In a 50 mm air cylinder, two identical pistons drive a pinion that crosses the bore axis; each carries a rack on its own side. The pinion has 16 teeth of module 1.25 at 20 degrees, a 10 mm rolling radius, a 0.3 profile shift and 23.25 mm over its tips. The piston's pressure face stands 21.2 mm from the pinion axis when closed and moves 15.7 mm outward; stop screws can shift either end of the stroke by 0.9 mm each way. Above the rack, a cam begins 13 mm from the bore axis.

Air at up to 8 bar pushes with 1,571 N. On the other face, three caged springs, 19.2 mm across, on an 11.5 mm radius push back; each ends in a sleeve with a 12.5 mm bore and a pin with a 5.2 mm head that comes through at full stroke. The piston needs a 45 x 2.5 O-ring, a 3 mm wide guide band and a 10 x 20 mm sliding pad behind the rack's tail, which has two 6.7 mm pegs 11 mm apart. Volume is 20,000 a year, and cost is tight.

Cutting teeth in 20,000 racks is the expense to avoid, so the piston is die-cast in A380 with its teeth finished. Only the head is turned, where the seal needs accuracy.

The head is 49.5 mm across and 12 mm long, with the O-ring toward the pressure and the guide band behind it. The rack is 24 mm wide, which leaves 1 mm under the cam, and 40.4 mm long.

The web between rack and springs is only 3 mm thick, and the rack pulls on it off-centre. The toothless root therefore sweeps into the crown as four gussets, and the rack's sides blend in with a 2 mm radius. Channels in the rack's back leave lengthwise ribs and keep the casting thin.

On the spring side, three posts of 12.3 mm diameter carry the sleeves. They are hollow, 6.6 mm at the floor, so the pin heads can run in. A flat seat with two holes takes the pad.

The part in build123d (millimetres):

```python
"""Piston. z is the bore axis, outward from the pressure face; the rack is on the -x side, and the pinion's axis crosses at z = -21.2 when closed."""

from math import pi, radians, tan
from build123d import *

BORE = 50
PISTON_GLAND_DEPTH = 2.2
SEAL_GROOVE_D = BORE - 2 * PISTON_GLAND_DEPTH
MODULE, TEETH, PRESSURE_ANGLE, SHIFT = 1.25, 16, 20, 0.3
RACK_BACKLASH = 0.17
PITCH_R, TOOTH_PITCH = MODULE * TEETH / 2, MODULE * pi
BUSH_END_PLAY = 0.2
CROWN_X, HEAD_D, HEAD_L, HEAD_CHAMFER, CROWN_DRAFT, PISTON_WEB = 21.2, 49.5, 12, 0.3, 1, 3
SEAL_GROOVE_Z, SEAL_GROOVE_W = 3.9, 3.4
BAND_GROOVE_D, BAND_Z, BAND_W = 47, 8.7, 3
SKIRT_D, SKIRT_DRAFT = 43, 4
RACK_L, RACK_W, RACK_BACK_R, RACK_PARTING, RACK_DRAFT, RACK_SIDE_BLEND = 40.4, 24, 24.5, 12.5, 2, 2
HAUNCH_H, HAUNCH_REACH, HAUNCH_BLEND = 3.5, 8, 8  # it carries the rack's pull across the crown, short of pinion and opposite rack
VALLEY_W, VALLEY_L, VALLEY_Z = 3.5, 14, -7.8  # valleys leave four gussets of the haunch
RACK_GAPS = range(-2, 6)  # counted from the gap that faces the pinion's axis when closed
RACK_LINE = PITCH_R + SHIFT * MODULE
CHANNELS, CHANNEL_PITCH, CHANNEL_W, CHANNEL_L, CHANNEL_Z, CHANNEL_FLOOR, CHANNEL_DRAFT = 3, 7.2, 4, 25, -13.3, 14.8, 3
SUMP_W, SUMP_L, SUMP_Z, SUMP_FLOOR = 3.4, 9, -5.6, 12.7  # the channels run deeper behind the toothless root
PAD_Z = -32.7
PAD_L = 10
PAD_SEAT = 21.8
PAD_PLAY = 0.5
PEG_PITCH = 11
PEG_D = 7
PEG_HOLE_DEPTH = 6.5
PEG_DRAFT = 4
CARTRIDGES, CARTRIDGE_CIRCLE_R = 3, 11.5  # the caged springs behind each piston
POCKET_D, MIDDLE_POCKET_D, POCKET_DEPTH, POCKET_DRAFT, CAST_FILLET = 19.8, 22, 3, 5, 0.8
WELL_D, WELL_R = 5.5, 16.5  # wells between the pockets save metal
POST_D = 12.3
POST_BORE = 6.6
POST_CHAMFER = 0.5
GUIDE_DRAFT = 2
UP = (Align.CENTER, Align.CENTER, Align.MIN)


def slope(angle):
    return tan(radians(angle))


def turned(points):
    """A solid of revolution about z from (radius, z) corners."""
    with BuildPart() as solid:
        with BuildSketch(Plane.XZ):
            with BuildLine():
                Polyline(*points, close=True)
            make_face()
        revolve(axis=Axis.Z)
    return solid.part


def cored(d, depth, draft, blend=CAST_FILLET):
    """A drafted pocket with a rounded floor of diameter d on z = 0, opening upward."""
    with BuildPart() as pocket:
        Cone(d / 2, d / 2 + depth * slope(draft), depth, align=UP)
        fillet(pocket.edges().filter_by(GeomType.CIRCLE).sort_by(Axis.Z)[0], blend)
    return pocket.part


def channel(width, length, depth, draft):
    """A drafted slot with round ends and a rounded floor on z = 0, opening upward; its length lies along y."""
    with BuildPart() as slot:
        with BuildSketch():
            SlotOverall(length, width, rotation=90)
        extrude(amount=depth, taper=-draft)
        fillet(slot.edges().group_by(Axis.Z)[0], CAST_FILLET)
    return slot.part


def spring_pockets():
    """Three cartridge pockets, a fourth that takes away the thin webs between them, and three wells; floors on z = 0."""
    pocket, middle, well = (cored(d, POCKET_DEPTH + CAST_FILLET, POCKET_DRAFT) for d in (POCKET_D, MIDDLE_POCKET_D, WELL_D))
    with BuildPart() as pockets:
        add(middle)
        with PolarLocations(CARTRIDGE_CIRCLE_R, CARTRIDGES):
            add(pocket)
        with PolarLocations(WELL_R, CARTRIDGES, start_angle=180 / CARTRIDGES):
            add(well)
    return pockets.part


def spring_post():
    """A hollow post on z = 0 that carries a cartridge's sleeve; its foot lies in the piston's web."""
    height, r, bore = HEAD_L - PISTON_WEB, POST_D / 2, POST_BORE / 2
    top, mouth, foot = r - height * slope(GUIDE_DRAFT), bore + height * slope(SKIRT_DRAFT), r + CAST_FILLET + 0.2
    with BuildPart() as post:
        with BuildSketch(Plane.XZ) as section:
            Polygon((0, -1), (foot, -1), (foot, 0), (r, 0), (top, height), (mouth, height), (bore, 0), (0, 0), align=None)
            fillet([section.vertices().sort_by_distance((x, 0, 0))[0] for x in (r, bore)], CAST_FILLET)
            chamfer(section.vertices().sort_by_distance((top, height, 0))[0], POST_CHAMFER)
        revolve(axis=Axis.Z)
    return post.part


def crown_line(reach):
    """The crown's drafted face in (x, z); its ridge is where the die parts."""
    return [(-reach, (reach - RACK_PARTING) * slope(CROWN_DRAFT)), (-RACK_PARTING, 0), (reach, (reach + RACK_PARTING) * slope(CROWN_DRAFT))]


def piston_casting(stock=0.0):
    """The piston as it leaves the die, with stock on its head."""
    mouth, tip, root = (RACK_LINE + k * MODULE for k in (-1.25, -1, 1.25))
    half_gap = lambda u: TOOTH_PITCH / 4 + RACK_BACKLASH / 2 + (RACK_LINE - u) * slope(PRESSURE_ANGLE)
    across = lambda u: Plane(origin=(-u, 0, 0), x_dir=(0, -1, 0), z_dir=(-1, 0, 0))
    hollow = channel(CHANNEL_W, CHANNEL_L, BORE / 2 - CHANNEL_FLOOR, CHANNEL_DRAFT)
    sump = channel(SUMP_W, SUMP_L, CHANNEL_FLOOR - SUMP_FLOOR + 1, CHANNEL_DRAFT)
    valley = channel(VALLEY_W, VALLEY_L, tip + HAUNCH_REACH, RACK_DRAFT)
    peg_hole = cored(PEG_D - 2 * PEG_HOLE_DEPTH * slope(PEG_DRAFT), PEG_HOLE_DEPTH + 1, PEG_DRAFT)
    crown = RACK_PARTING * slope(CROWN_DRAFT)
    with BuildPart() as rack:
        with BuildSketch(across(RACK_PARTING), mode=Mode.PRIVATE) as plan:
            with Locations((0, crown)):
                Rectangle(RACK_W, RACK_L + crown, align=(Align.CENTER, Align.MAX))
                Rectangle(RACK_W + 2 * RACK_SIDE_BLEND + 2, PISTON_WEB, align=(Align.CENTER, Align.MIN))
            fillet(plan.vertices().sort_by_distance((0, 0, 0))[:2], RACK_SIDE_BLEND)
        extrude(plan.sketch, amount=RACK_BACK_R - RACK_PARTING + 1, taper=RACK_DRAFT)
        extrude(plan.sketch, amount=RACK_PARTING + HAUNCH_REACH + 1, dir=(1, 0, 0), taper=RACK_DRAFT)
        Cylinder(RACK_BACK_R, 3 * RACK_L, mode=Mode.INTERSECT)
        # the toothed face, which sweeps into the crown over a haunch
        with BuildSketch(Plane.XZ) as face:
            toe = crown_line(HAUNCH_REACH)[-1]
            Polygon((-tip, -BORE), (BORE, -BORE), (BORE, 1), (toe[0], 1), toe, (-tip, -HAUNCH_H), align=None)
            fillet(face.vertices().sort_by_distance((-tip, -HAUNCH_H, 0))[0], HAUNCH_BLEND)
            with Locations(*[(0, -CROWN_X - k * TOOTH_PITCH) for k in RACK_GAPS]):
                Polygon((-mouth, -half_gap(mouth)), (-mouth, half_gap(mouth)), (-root, half_gap(root)), (-root, -half_gap(root)), align=None)
            fillet([v for v in face.vertices() if abs(v.X + root) < 0.01], 0.25 * MODULE)
        extrude(amount=RACK_W, both=True, mode=Mode.SUBTRACT)
        with Locations(across(tip - CAST_FILLET / 2)), Locations((0, VALLEY_Z)), GridLocations(CHANNEL_PITCH, 0, CHANNELS, 1):
            add(valley, rotation=(0, 180, 0), mode=Mode.SUBTRACT)
        # channels between the ribs of its back
        with Locations(across(CHANNEL_FLOOR)), Locations((0, CHANNEL_Z)), GridLocations(CHANNEL_PITCH, 0, CHANNELS, 1):
            add(hollow, mode=Mode.SUBTRACT)
        with Locations(across(SUMP_FLOOR)), Locations((0, SUMP_Z)), GridLocations(CHANNEL_PITCH, 0, CHANNELS, 1):
            add(sump, mode=Mode.SUBTRACT)
        # the seat of the pad, and the holes for its pegs
        with BuildSketch(across(PAD_SEAT)), Locations((0, PAD_Z)):
            Rectangle(2 * RACK_W, PAD_L + PAD_PLAY)
        extrude(amount=RACK_BACK_R - PAD_SEAT + 1, taper=-PEG_DRAFT, mode=Mode.SUBTRACT)
        with Locations(across(PAD_SEAT - PEG_HOLE_DEPTH)), Locations((0, PAD_Z)), GridLocations(PEG_PITCH, 0, 2, 1):
            add(peg_hole, mode=Mode.SUBTRACT)
    skirt = cored(SKIRT_D + CAST_FILLET, HEAD_L - PISTON_WEB - POCKET_DEPTH, SKIRT_DRAFT)
    pockets, post = spring_pockets(), spring_post()
    with BuildPart() as piston:
        Cylinder(HEAD_D / 2 + stock, HEAD_L, align=UP)
        with BuildSketch(Plane.XZ):
            Polygon((-BORE, -1), (BORE, -1), *crown_line(BORE)[::-1], align=None)
        extrude(amount=BORE, both=True, mode=Mode.SUBTRACT)
        add(rack.part)
        with Locations((0, 0, PISTON_WEB + POCKET_DEPTH)):
            add(skirt, mode=Mode.SUBTRACT)
        with Locations((0, 0, PISTON_WEB)):
            add(pockets, mode=Mode.SUBTRACT)
            with PolarLocations(CARTRIDGE_CIRCLE_R, CARTRIDGES):
                add(post)
    return piston.part


def groove(d, z, width, outside):
    """The ring that a groove of floor diameter d, centred at z, takes away."""
    return turned([(d / 2, z - width / 2), (outside, z - width / 2), (outside, z + width / 2), (d / 2, z + width / 2)])


casting = piston_casting()
grooves = [groove(SEAL_GROOVE_D, SEAL_GROOVE_Z, SEAL_GROOVE_W, BORE), groove(BAND_GROOVE_D, BAND_Z, BAND_W + BUSH_END_PLAY, BORE)]
with BuildPart() as piston:
    add(casting)
    chamfer(piston.faces().sort_by(Axis.Z)[-1].outer_wire().edges(), HEAD_CHAMFER)
    add(grooves, mode=Mode.SUBTRACT)

result = piston.part
```
